This cover closes a 150 mm opening in a diesel tank and carries the fuel level sender. It bolts to a 216 mm ring with six M8 threads on a 182 mm circle, over a 208 mm rubber gasket. At its centre sits the sender: a 70 mm SAE J1810 flange, 4 mm thick, with five M5 screws on a 54 mm circle at 0, 68, 140, 220 and 292 degrees, and its own gasket. The sender's 34 mm float must pass through from above. Tank pressure reaches 0.1 bar, and the outside sees rain and washing. Build quantity is 20 a year.

Pressure lifts the cover with under 200 N, so sealing decides its thickness, not strength. It has to press a soft gasket evenly between bolts 91 mm apart, and it has to hold the sender's threads. An 8 mm disc of S235 does both: it stays flat, and an M5 thread gets ten turns.

The disc is 208 mm across, like the gasket, and is laser-cut with its plain holes. The six bolt holes are 9 mm. The centre hole is 38 mm, which passes the 34 mm float with 2 mm all round and stays well inside the sender's screw circle.

The five screw holes keep the standard's uneven spacing, so the sender fits one way only. They are drilled and tapped in a jig. They go right through into the tank, so the screws need sealing washers under their heads.

CAD program (build123d, mm):

```python
"""Sender cover."""

import math
from build123d import *

CUT = Mode.SUBTRACT
CLEAR = {3: 3.2, 4: 4.5, 5: 5.5, 6: 6.6, 8: 9, 10: 11, 12: 13.5, 16: 17.5, 20: 22}
COVER_D = 208
COVER_T = 8
COVER_PCD = 182
COVER_BOLTS = 6
SENDER_HOLE = 38
SENDER_PCD = 54
SENDER_ANGLES = (0, 68, 140, 220, 292)


def sin(angle):
    return math.sin(math.radians(angle))


def cos(angle):
    return math.cos(math.radians(angle))


def ring_of(pcd, count, start=0):
    return [(pcd / 2 * cos(start + 360 * k / count), pcd / 2 * sin(start + 360 * k / count)) for k in range(count)]


def holes(centres, diameter):
    """Round holes in the open sketch."""
    with Locations(*centres):
        Circle(diameter / 2, mode=CUT)


def plate(outline, thickness, *drilled):
    """A flat piece about z = 0; drilled: (centres, diameter) for each size of hole."""
    with BuildPart() as piece:
        with BuildSketch():
            add(outline)
            for centres, diameter in drilled:
                holes(centres, diameter)
        extrude(amount=thickness / 2, both=True)
    return piece.part


def disc(diameter):
    return Face(Wire.make_circle(diameter / 2))


CENTRE = [(0, 0)]
COVER_CIRCLE = ring_of(COVER_PCD, COVER_BOLTS, 30)
SENDER_CIRCLE = [ring_of(SENDER_PCD, 1, angle)[0] for angle in SENDER_ANGLES]

result = plate(disc(COVER_D), COVER_T, (COVER_CIRCLE, CLEAR[8]), (CENTRE, SENDER_HOLE), (SENDER_CIRCLE, 5))
```
